In the latch of a desk socket, a button and a slider lie in an upturned housing, and this part closes it, 30,000 a year. With the origin midway between two M3 bosses at x ±24 mm, the slider and its return spring need a floor from y −9.1 to 10.5; the box's front wall is at y −11.5. The button's two legs, 2.4 mm along x and 6 mm along y at their roots, taper to 2.1 x 5.7 mm where they pass through at rest, and 2.2 x 5.8 mm with the button down. They stand at x ±10.8, y 2.5, must be guided along y, and rock up to 2 mm along x; the button also ends its stroke against this part near x 0, with a finger's 20 N.

A flat plate does the whole job, so one stroke of a compound die makes it from 1.5 mm mild steel. It is tumbled and zinc plated.

At 59 x 21 mm it covers the slider's and the spring's full length and stays 1 mm from the box wall. The 3.4 mm screw holes keep 3.8 mm of metal to the plate's ends.

The leg slots are 6.1 mm along y, 0.1 mm more than the legs' roots. On the tapered legs that leaves 0.4 mm at rest and 0.3 mm with the button down, so they take the button's sideways thrust once it has shifted by up to 0.2 mm from the middle. Along x they are 6.4 mm, which gives the 2 mm of rocking room on each side.

A press of 20 N in the middle of the 48 mm span gives 20 x 48 / 4 = 240 N mm. Over a section of 21 x 1.5 mm that is 30 MPa, so the plate stays flat without a rib.

The model, in FreeCAD:

```python
"""Retainer."""

import FreeCAD as App
import Part
from FreeCAD import Vector

M3_CLEAR = 3.4
BUTTON_Y = -39
LEG_X, LEG_T, LEG_W, LEG_ROCK = 10.8, 2.4, 6, 2  # the button's legs at their roots, and their room to rock in the retainer
RETAINER_L, RETAINER_W, RETAINER_T, RETAINER_R, RETAINER_Y = 59, 21, 1.5, 3, -41.5
RETAINER_SCREW_X = 24


def pair(x, y=0):
    return [Vector(-x, y, 0), Vector(x, y, 0)]


def rounded_box(length, width, radius, center=Vector(0, 0, 0)):
    box = Part.makeBox(length, width, RETAINER_T, center - Vector(length / 2, width / 2, 0))
    upright = [e for e in box.Edges if e.BoundBox.ZLength > RETAINER_T / 2]
    return box.makeFillet(radius, upright)


def retainer_holes():
    screws = [
        Part.makeCylinder(M3_CLEAR / 2, RETAINER_T, p)
        for p in pair(RETAINER_SCREW_X)
    ]
    legs = [
        rounded_box(LEG_T + 2 * LEG_ROCK, LEG_W + 0.1, 0.8, p)
        for p in pair(LEG_X, BUTTON_Y - RETAINER_Y)
    ]
    return screws + legs


plate = rounded_box(RETAINER_L, RETAINER_W, RETAINER_R).cut(retainer_holes())

result = plate
Part.show(result)
```
